The body carries a suction pool cleaner's other pieces and holds its valve. Datum: where the tubes' middle line, rising at 45°, crosses the vertical axis; u runs up that line.
- Two 36 mm tubes, 50 mm apart, one above the other, end at u = 126 with 25 mm of overlap.
- Level inlet plate 18 mm below datum; 3.5 mm screws at ±31.5 x ±22 mm.
- Wedge flap, 88 mm faces, up to 46 mm wide, rocks 12° on a 4 x 53 mm cross pin at u = 108 and shuts each tube in turn; its faces lie 19° from its middle.
- Sliding lid, inner face 56 mm above the line; hooks 28.5 to 31.8 mm out, tops 5.3 mm below datum, three a side: 36 and 8 mm short of the vertical axis and 8 mm past it, as the lid slides on level toward the tubes. Its catch reaches 4 mm past u = 16.5, 52.4 mm above the line.
- Weight arm: oval stem, 64 mm below the line, tapering from 18 x 12 mm at u = 116 to 16.8 x 10.8 mm at u = 57; from u = 57 down a 9 x 8.6 mm tang, whose barb, on the side toward the line, hooks under an edge at u = 41.
- 0.3 bar suction; 60 N along tubes; 30 N lifting lid or arm.
- Sun, chlorine; 30,000 a year.

So many interfaces in one piece, 30,000 times a year, call for injection moulding; ASA stands sun and chlorine.

The flap's 19° plus half its 12° swing sets the two seats at 25° from the middle line. They form a V-shaped chamber, 47 mm wide at the flap's wide end, which one slide forms. The ports run straight from the seats into the tube sockets, so a second slide forms them from the other end.

Suction pulls the flat flanks inward. Their skin is only 2 to 2.7 mm thick, so eleven ribs, 2.4 mm thick at 6 mm pitch, stiffen each one. The cross pin ends blind in one flank and is pressed in through the other.

Two rails a side, 3 mm thick, lie over the lid's hooks with 0.3 mm of play; their upturned tips gather the hooks. A bridge across the chamber's mouth takes the catch. Three level fins, tied by a web, hold the arm at well-spaced points: the upper two its stem, the lowest its tang, with a ledge for the barb. Slotted ears take the four screws.

The part in CadQuery (millimetres):

```python
"""Body. The origin is the brief's datum; Z runs along u, so it leans with the tubes, and Y points toward the upper tube.
Sizes ending in _Y and _Z are level and upright ones, from the vertical axis and from the pool's floor, 42 mm below the datum.
The hood is the lid, the nose its front, the foot the inlet plate and the bolt the catch."""

from math import asin, cos, radians, sin, tan
import cadquery as cq

LEAN, AXIS_Z = 45, 42
TUBE_D, TUBE_V = 36, 25
BODY_MOUTH_U = 151
SOCKET_R = 20.5
SOCKET_DEPTH, CEMENT_GAP = 25, 0.05
WALL = 2.5
DRAFT = 1
CORE_DRAFT = 0.6
FLANGE_Z = 24
SCREW_X, SCREW_Y, EAR_T = 31.5, 22, 3
SCREW = (3.5, 13)
BODY_X, PANEL_X, RIB_X, NOSE_WALL_X = 27.5, 25.3, 27, 26.5
SEAT_ANGLE, DECK_START_U, DECK_END_U = 25, 25, 116.5
DECK_CROWN, DECK_EDGE_R = 3.2, 3.5
FLANK_EDGE, FLANK_CHAMFER = [(-10, DECK_END_U), (-18.5, 111), (-37, 49)], 4
PANEL = [(27.5, 39), (-3, 106.5), (-6, 110.5), (-15.5, 110.5), (-36.5, 39)]
FRAME, FRAME_W, FRAME_DEPTH, FRAME_R = [(3.6, 100), (32.7, 35.6), (-38, 35.6)], 1.4, 1, 3
FLANK_RIBS, FLANK_RIB_U, FLANK_RIB_PITCH, FLANK_RIB_T = 11, 44.5, 6, 2.4
PIN_U = 108
PIN_D = 4
PIN_L = 53
PIN_PRESS = 0.03
SEAT_OFFSET, CHAMBER_X, PORT_R, PORT_L, PORT_DRAFT_GAIN = 5.5, 23.5, 17.2, 98, 0.25
RAIL_X = 31.5
RAIL_Z = 37
RAIL_T = 3
RAILS = [(-55, -42, -28, 5), (-16, -11, 14, 2)]  # y of tip, knee and end, and the tip's rise; a driver passes between them
FINS, FIN_Z, FIN_PITCH, FIN_Y, FIN_STEP, FIN_R, FIN_T = 3, 32.5, 14.5, 85.5, 13, 13.5, 4.8
TOP_FIN_T = 6.4  # round the weight arm's stem
HOOD_Z, NOSE_Y, NOSE_RAKE, NOSE_BEND_R, NOSE_V = 19.5, -78, 8, 55, 58.5
NOSE_PLAN_R, TONGUE_PLAN_R, SHOULDER_R, HOOD_X, HOOD_LEAN = 56, 43, 5, 38, 5.2
BRIDGE_U, BRIDGE_V, BRIDGE_BEVEL = 16.5, 52.7, 30
ARM_V = -64
ARM_X = 9
ARM_HALF_T = 6
ARM_NECK = [(116, ARM_V, ARM_X, ARM_HALF_T), (128, -64.5, 9.2, 6.6), (140, -67, 10.5, 9.6), (152, -73.5, 12.5, 15), (164, -83, 14, 19), (178, -94, 10, 13)]  # u, v, half sizes
ARM_END_U = 57
ARM_PLAY = 0.15
TANG_X = 4.5
TANG_V = 4.3
LEDGE_U = 41
FLOOR = cq.Location(cq.Plane(
    (0, -AXIS_Z * cos(radians(LEAN)), -AXIS_Z * sin(radians(LEAN))),
    (-1, 0, 0),
    (0, cos(radians(LEAN)), sin(radians(LEAN))),
))
FAR = 300


def slope(angle):
    return tan(radians(angle))


def inset(outline, amount):
    """An outline with its sides moved inward, or outward if the amount is negative; its corners stay sharp."""
    points = [cq.Vector(*point) for point in outline]
    corners = list(zip(points[-1:] + points[:-1], points, points[1:] + points[:1]))
    if sum(before.cross(corner).z for before, corner, _ in corners) < 0:  # clockwise
        amount = -amount
    moved = []
    for before, corner, after in corners:
        a, b = (corner - before).normalized(), (after - corner).normalized()
        point = corner + (b - a) * (amount / a.cross(b).z)
        moved.append((point.x, point.y))
    return moved


def across(outline, half, draft=0):
    """A side outline, drawn out to both sides along X."""
    if not draft:
        return cq.Workplane("YZ").polyline(outline).close().extrude(half, both=True)
    ends = inset(outline, half * slope(draft))
    return (
        cq.Workplane("YZ", origin=(-half, 0, 0))
        .polyline(ends).close()
        .workplane(offset=half).polyline(outline).close()
        .workplane(offset=half).polyline(ends).close()
        .loft(ruled=True)
    )


def sideways(outline, x, length):
    """A side outline, drawn along X from x, narrowing by the cores' draft."""
    return (
        cq.Workplane("YZ", origin=(x, 0, 0))
        .polyline(outline).close()
        .workplane(offset=length).polyline(inset(outline, abs(length) * slope(CORE_DRAFT))).close()
        .loft(ruled=True)
    )


SCREW_PLACES = [(sx * SCREW_X, sy * SCREW_Y) for sx in (1, -1) for sy in (1, -1)]


def nose_front(z, inset):
    """The y of the nose's middle line, and its slope from plumb: a raked foot, a bend, then the tubes' lean."""
    rake, lean, r = radians(NOSE_RAKE), radians(90 - LEAN), NOSE_BEND_R
    low = NOSE_Y - HOOD_Z * tan(rake) + r / cos(rake)
    high = -AXIS_Z * tan(lean) + (r - NOSE_V) / cos(lean)
    centre_z = (low - high) / (tan(lean) - tan(rake))
    centre_y = low + centre_z * tan(rake)
    angle = min(max(asin(max(min((z - centre_z) / (r - inset), 1), -1)), rake), lean)
    return centre_y + (z - centre_z) * tan(angle) - (r - inset) / cos(angle), angle


def nose_section(z, inset):
    """The nose in plan: a crowned front, round shoulders and straight sides."""
    front, angle = nose_front(z, inset)
    r, corner = NOSE_PLAN_R + (TONGUE_PLAN_R - NOSE_PLAN_R) * (z - HOOD_Z) / 80 - inset / cos(angle), SHOULDER_R - inset
    x = HOOD_X - (z - HOOD_Z) * slope(HOOD_LEAN) - SHOULDER_R
    turn = asin(x / (r - corner))
    y = front + r - (r - corner) * cos(turn)
    arc = lambda a, side: (side * (x + corner * sin(a)), y - corner * cos(a))
    square = radians(90)
    return (
        cq.Workplane(origin=(0, 0, z))
        .moveTo(*arc(turn, -1))
        .threePointArc((0, front), arc(turn, 1))
        .threePointArc(arc((turn + square) / 2, 1), arc(square, 1))
        .lineTo(x + corner, 60)
        .lineTo(-x - corner, 60)
        .lineTo(*arc(square, -1))
        .threePointArc(arc((turn + square) / 2, -1), arc(turn, -1))
        .close()
        .val()
    )


def nose(inset):
    return cq.Solid.makeLoft([nose_section(z, inset) for z in range(12, 117, 8)])


def seat_v(u, wall=0):
    """How far a seat of the valve, or the outside of its wall, lies from the middle line."""
    return (PIN_U - u) * slope(SEAT_ANGLE) + (SEAT_OFFSET + wall) / cos(radians(SEAT_ANGLE))


def vee(radius, angle, length, centre=0):
    """A wedge whose faces run from a round tip, each at that angle from the middle line."""
    a = radians(angle)
    touch = (radius * cos(a), centre + radius * sin(a))
    end = (touch[0] + length * sin(a), touch[1] - length * cos(a))
    return touch, end


def chamber_x(u):
    """Half the chamber's width."""
    return CHAMBER_X + (DECK_START_U - u) * slope(CORE_DRAFT)


def between_walls():
    """All that lies between the chamber's side walls."""
    outline = [(side * chamber_x(u), u) for side, u in ((1, -120), (1, 150), (-1, 150), (-1, -120))]
    return cq.Workplane("XZ").polyline(outline).close().extrude(100, both=True)


def chamber():
    """The room between the seats, open toward the nose, under the bridge whose flat middle the bolt catches."""
    touch, end = vee(SEAT_OFFSET, SEAT_ANGLE, 110, PIN_U)
    header, crown = DECK_START_U - WALL, TONGUE_PLAN_R / cos(radians(LEAN)) - 2 * WALL
    under_bridge = (
        cq.Workplane(origin=(0, NOSE_V - 2 * WALL - crown, 0))
        .circle(crown)
        .extrude(40, both=True)
        .intersect(cq.Workplane(origin=(0, BRIDGE_V - FAR / 2, 0)).box(FAR, FAR, FAR))
    )
    bridge = across([(40, BRIDGE_U), (BRIDGE_V, BRIDGE_U), (BRIDGE_V + 0.8, BRIDGE_U + 0.8), (BRIDGE_V + 0.8 + 12 * slope(BRIDGE_BEVEL), BRIDGE_U + 12.8), (40, BRIDGE_U + 12.8)], 40).cut(under_bridge)
    return (
        cq.Workplane("YZ")
        .moveTo(-touch[0], touch[1])
        .threePointArc((0, PIN_U + SEAT_OFFSET), touch)
        .lineTo(seat_v(header), header)
        .lineTo(80, header)
        .lineTo(80, -110)
        .lineTo(-end[0], -110)
        .lineTo(-end[0], end[1])
        .close()
        .extrude(30, both=True)
        .intersect(between_walls())
        .cut(bridge)
    )


def socket_bore():
    """The cement socket of a tube, from its mouth at 0 down to its shoulder."""
    r = TUBE_D / 2 + CEMENT_GAP
    mouth = r + SOCKET_DEPTH * slope(0.5)
    return [(mouth + 0.5, 0), (mouth, -0.8), (r, -SOCKET_DEPTH)]


def body_bores():
    """The two sockets with the ports under them, whose draft grows toward the seats."""
    floor = BODY_MOUTH_U - SOCKET_DEPTH
    port = [(PORT_R - depth * slope(0.5 + PORT_DRAFT_GAIN * depth / PORT_L), floor - depth) for depth in range(0, PORT_L + 1, 7)]
    profile = [(0, BODY_MOUTH_U), *[(r, BODY_MOUTH_U + u) for r, u in socket_bore()], *port, (0, floor - PORT_L)]
    bore = cq.Workplane("XZ").polyline(profile).close().revolve(360, (0, 0, 0), (0, 1, 0))
    return [bore.translate((0, v, 0)) for v in (TUBE_V, -TUBE_V)]


def arm_stem(low, high, grow_x, grow_v):
    """The weight arm's stem between two stations; it tapers as the holes in the fins do."""
    start, end = [(u - ARM_NECK[0][0]) * slope(CORE_DRAFT) for u in (low, high)]
    return (
        cq.Workplane(origin=(0, ARM_V, low))
        .ellipse(ARM_X + start + grow_x, ARM_HALF_T + start + grow_v)
        .workplane(offset=high - low)
        .ellipse(ARM_X + end + grow_x, ARM_HALF_T + end + grow_v)
        .loft(ruled=True)
    )


def under_lowest_fin_top():
    corner = FLOOR * cq.Location((-30, 20, FIN_Z + FIN_T / 2 - 60))
    return cq.Workplane(cq.Plane(corner)).box(60, 120, 60, centered=False)


def arm_way():
    """The way of the weight arm's stem through the two upper fins, and of its tang through the lowest."""
    x, v = TANG_X + ARM_PLAY, TANG_V + ARM_PLAY
    low, high = LEDGE_U - 1, ARM_END_U + 4
    start, end = [(u - LEDGE_U) * slope(CORE_DRAFT) for u in (low, high)]
    tang = (
        cq.Workplane(origin=(0, ARM_V, low))
        .rect(2 * (x + start), 2 * (v + start))
        .workplane(offset=high - low)
        .rect(2 * (x + end), 2 * (v + end))
        .loft(ruled=True)
    )
    return arm_stem(ARM_END_U - 0.3, BODY_MOUTH_U, ARM_PLAY, ARM_PLAY).cut(under_lowest_fin_top()).union(tang)


def under_flange():
    base = FLOOR * cq.Location((0, 0, FLANGE_Z - FAR))
    return cq.Workplane(cq.Plane(base)).box(FAR, 2 * FAR, FAR, centered=(True, True, False))


def rail(tip, knee, end, rise):
    """The hood's hooks run under it."""
    top, root = RAIL_Z + RAIL_T, NOSE_WALL_X - 0.5
    bar = sideways([(tip, RAIL_Z + rise), (knee, RAIL_Z), (end, RAIL_Z), (end, top), (knee, top), (tip, RAIL_Z + rise + 1.3)], root, RAIL_X - root)
    lead = (
        cq.Workplane(origin=(0, 0, RAIL_Z - 1))
        .polyline([(RAIL_X - rise / 2, tip - 1), (RAIL_X + 1, tip - 1), (RAIL_X + 1, knee), (RAIL_X, knee)])
        .close()
        .extrude(RAIL_T + rise + 1)
    )
    return bar.cut(lead)


def flank_recess():
    """The ribbed panel of one flank."""
    recess = sideways(PANEL, BODY_X, -BODY_X + 4)
    outer, inner = [(x, FLANK_RIB_T / 2 + (BODY_X - x) * slope(CORE_DRAFT)) for x in (BODY_X + 1, 3)]
    rib = (
        cq.Workplane("XZ", origin=(0, 0, FLANK_RIB_U))
        .polyline([(outer[0], -outer[1]), outer, inner, (inner[0], -inner[1])])
        .close()
        .extrude(50, both=True)
    )
    for k in range(FLANK_RIBS):
        recess = recess.cut(rib.translate((0, 0, k * FLANK_RIB_PITCH)))
    flank = cq.Workplane("YZ", origin=(BODY_X, 0, 0))
    recess = recess.union(flank.polyline(inset(PANEL, -0.3)).close().extrude(RIB_X - BODY_X))
    # a groove frames the ribs
    path = cq.Wire.makePolygon([cq.Vector(BODY_X, y, z) for y, z in FRAME]).fillet(FRAME_R)
    groove = (
        cq.Workplane("YZ", origin=(BODY_X, 0, 0))
        .add(path)
        .toPending()
        .offset2D(FRAME_W / 2)
        .extrude(-FRAME_DEPTH)
    )
    return recess.union(groove)


def crowned_deck():
    """A crowned deck lies over the upper seat."""
    a = radians(SEAT_ANGLE)
    section = cq.Plane((0, seat_v(0, 1.2), 0), (1, 0, 0), (0, -sin(a), cos(a)))
    return (
        cq.Workplane(section)
        .moveTo(-BODY_X, 0)
        .threePointArc((0, DECK_CROWN), (BODY_X, 0))
        .lineTo(BODY_X, -120)
        .lineTo(-BODY_X, -120)
        .close()
        .extrude(160)
        .edges(cq.selectors.ParallelDirSelector(section.zDir))
        .edges(cq.selectors.DirectionMinMaxSelector(section.yDir))
        .fillet(DECK_EDGE_R)
    )


def body_outside():
    wall = WALL + 0.8
    body = across([(60, DECK_START_U - 1), (60, DECK_END_U), *FLANK_EDGE[:2], (-seat_v(FLANK_EDGE[2][1], wall), FLANK_EDGE[2][1]), (-seat_v(15, wall), 15), (-30, DECK_START_U - 1)], BODY_X + 1, DRAFT if False else CORE_DRAFT)
    body = body.intersect(crowned_deck())
    # the flanks fall away at their points
    body = body.cut(
        cq.Workplane("XZ")
        .pushPoints([(sx * (BODY_X + 1), DECK_END_U + 1) for sx in (1, -1)])
        .polygon(4, 2 * (FLANK_CHAMFER + 2))
        .extrude(40, both=True)
    )
    recess = flank_recess()
    body = body.cut(recess).cut(recess.mirror("YZ"))
    touch, end = vee(SEAT_OFFSET + WALL + 0.2, SEAT_ANGLE, 92, PIN_U)
    body = body.union(across([(-end[0], end[1]), (end[0] - 3, end[1]), (touch[0] - 3, touch[1]), (0, PIN_U + 6), (-4, PIN_U + 6), (-touch[0], touch[1])], PANEL_X, CORE_DRAFT))
    body = body.union(
        cq.Workplane(origin=(0, 0, DECK_START_U + 1))
        .pushPoints([(0, TUBE_V), (0, -TUBE_V)])
        .circle(SOCKET_R)
        .extrude(BODY_MOUTH_U - DECK_START_U - 1)
    )
    # web between the sockets
    body = body.union(
        cq.Workplane(origin=(0, 0, PIN_U + 5))
        .box(WALL, 2 * (TUBE_V - SOCKET_R) + 2, BODY_MOUTH_U - PIN_U - 6, centered=(True, True, False))
    )
    # the hood seats on the edges of the chamber's side walls, and on its bridge
    body = body.union(
        cq.Workplane(obj=nose(WALL).moved(FLOOR))
        .intersect(across([(70, -90), (70, DECK_START_U), (-seat_v(DECK_START_U, 1), DECK_START_U), (-seat_v(10, 1), 10), (-seat_v(10, 1), -90)], NOSE_WALL_X, CORE_DRAFT))
    )
    for sizes in RAILS:
        bar = rail(*sizes)
        for side in (bar, bar.mirror("YZ")):
            body = body.union(cq.Workplane(obj=side.val().moved(FLOOR)))
    root_v = -TUBE_V - 10
    for k in range(FINS):
        z, y = FIN_Z + k * FIN_PITCH, FIN_Y + k * FIN_STEP
        root = z - AXIS_Z - root_v / cos(radians(LEAN))
        low, top = z - FIN_T / 2, z + FIN_T / 2
        keel = [(y - 17, low), (y - 12, top - TOP_FIN_T), (y - 3, top - TOP_FIN_T), (y + 11, low)] if k == FINS - 1 else []
        fin = (
            cq.Workplane(origin=(0, y - 40, z - TOP_FIN_T))
            .slot2D(80 + 2 * FIN_R, 2 * FIN_R, 90)
            .extrude(2 * TOP_FIN_T)
            .intersect(across([(root, low), *keel, (y + 20, low), (y + 20, top), (root, top)], FIN_R + 1, DRAFT))
        )
        body = body.union(cq.Workplane(obj=fin.val().moved(FLOOR)))
    low, high = [(FIN_Z + k * FIN_PITCH - AXIS_Z) / sin(radians(LEAN)) for k in (0, FINS - 1)]  # a web ties the fins' roots
    body = body.union(across([(root_v, low - root_v), (root_v, high - root_v), (ARM_V, high - ARM_V), (ARM_V, low - ARM_V)], WALL / 2))
    near = ARM_V + TANG_V  # a square ledge under the lowest fin takes the arm's barb
    body = body.union(across([(near - 0.5, LEDGE_U), (near + 3, LEDGE_U), (near + 3, LEDGE_U + 3), (near - 0.5, LEDGE_U + 3)], TANG_X - 0.5, DRAFT))
    r = SCREW[0] / 2 + 0.15
    mouth = r + (2.1 - r) * 4 / 5
    for x, y in SCREW_PLACES:  # slotted ears for the foot's screws
        place = FLOOR * cq.Location((x, y, FLANGE_Z)) * cq.Location((0, 0, 0), (0, 0, 1), 0 if x > 0 else 180)
        body = body.union(
            cq.Workplane(cq.Plane(place))
            .polyline([(0, r), (4, mouth), (4, 5), (-6, 5.6), (-6, -5.6), (4, -5), (4, -mouth), (0, -r)])
            .threePointArc((-r, 0), (0, r))
            .close()
            .extrude(EAR_T)
        )
    return body


def pin_hole():
    """The pin goes in from the flank at +X, and ends blind in the one at -X."""
    return cq.Workplane("YZ", origin=(BODY_X - PIN_L, 0, PIN_U)).circle((PIN_D - PIN_PRESS) / 2).extrude(PIN_L + 1)


def make_body():
    body = body_outside().cut(chamber())
    for bore in body_bores():
        body = body.cut(bore)
    return body.cut(arm_way()).cut(under_flange()).cut(pin_hole())


result = make_body()
```
